A clamp with two hard plastic jaws holds an ultrasound probe by its waist. A soft liner on each jaw must grip the probe's smooth housing without marking it.

- The smaller jaw face is flat, 23 mm wide and 54 long. The liner is glued to it, and the same liner serves the other jaw.
- The probe's flat side is parallel to the jaw, 2 mm away when the clamp is closed.
- The larger jaw is a lever. A heel at its far end, 0.6 mm high, bears on the body of the other jaw, and two M4 thumb screws with 14 mm knobs draw it onto the probe. From the heel it is 16 mm to the screws and 40.5 mm to the middle of the liner.
- Contact with the patient pushes 40 N along the probe. The two liners should hold that by friction.
- Gel and disinfectant every day.
- 240 a year.

The liner is 2 mm thick, like the gap. At 2.5 mm the closed clamp would have to squeeze it by 0.5 mm, a fifth of its thickness. Solid rubber is too stiff for that. At a modulus of 3 MPa it takes 3 x 0.2 x 900 mm² = 540 N even if the rubber can spread freely, and several times as much when it is glued down. That is over 0.5 N m on each knob, more than fingers give. The jaw would stand askew, nearly 1 mm too far out at the probe, and press mostly on one edge of the liners.

At 2 mm the jaw stands parallel when it meets the probe. The screws still press the liner, because the heel leaves the jaw room to close further. This also takes up small differences between probe housings.

Dry, at a friction of 0.5, two liners hold 40 N with a clamping force of 40 N. With gel between them friction may fall to 0.1, and that takes 40 / (2 x 0.1) = 200 N. The pad is 19 x 48 mm, about 900 mm², so that is 0.22 MPa on the housing, still too little to mark it. By the jaw's lever the two screws must pull 200 x 40.5 / 16 = 506 N, or 253 N each. That takes about 0.2 x 4 mm x 253 N = 0.2 N m on each knob, which fingers can give. The 0.1 is my assumption, and a pull test with gel on the liners must confirm it.

The outline stays 1 to 3 mm inside the jaw's edges, where squeezed rubber can spread without hanging over and catching gel. The corners have a radius of 3 mm, so they don't start to peel.

EPDM stands up to water-based gel and the usual disinfectants. The pad is flat, so it is cut by laser from sheet, without a mould.

CAD program (CadQuery, mm):

```python
"""Jaw liner, as thick as the gap between jaw and probe."""

import cadquery as cq

CLAMP_Y = (-9, 52)
PROBE_W = 28
LINER = 2

u0, u1 = CLAMP_Y[0] + 1, PROBE_W / 2 - 3

result = (
    cq.Workplane("XY", origin=(u0, 0, 0))
    .box(u1 - u0, 48, LINER, centered=(False, True, False))
    .edges("|Z")
    .fillet(3)
)
```
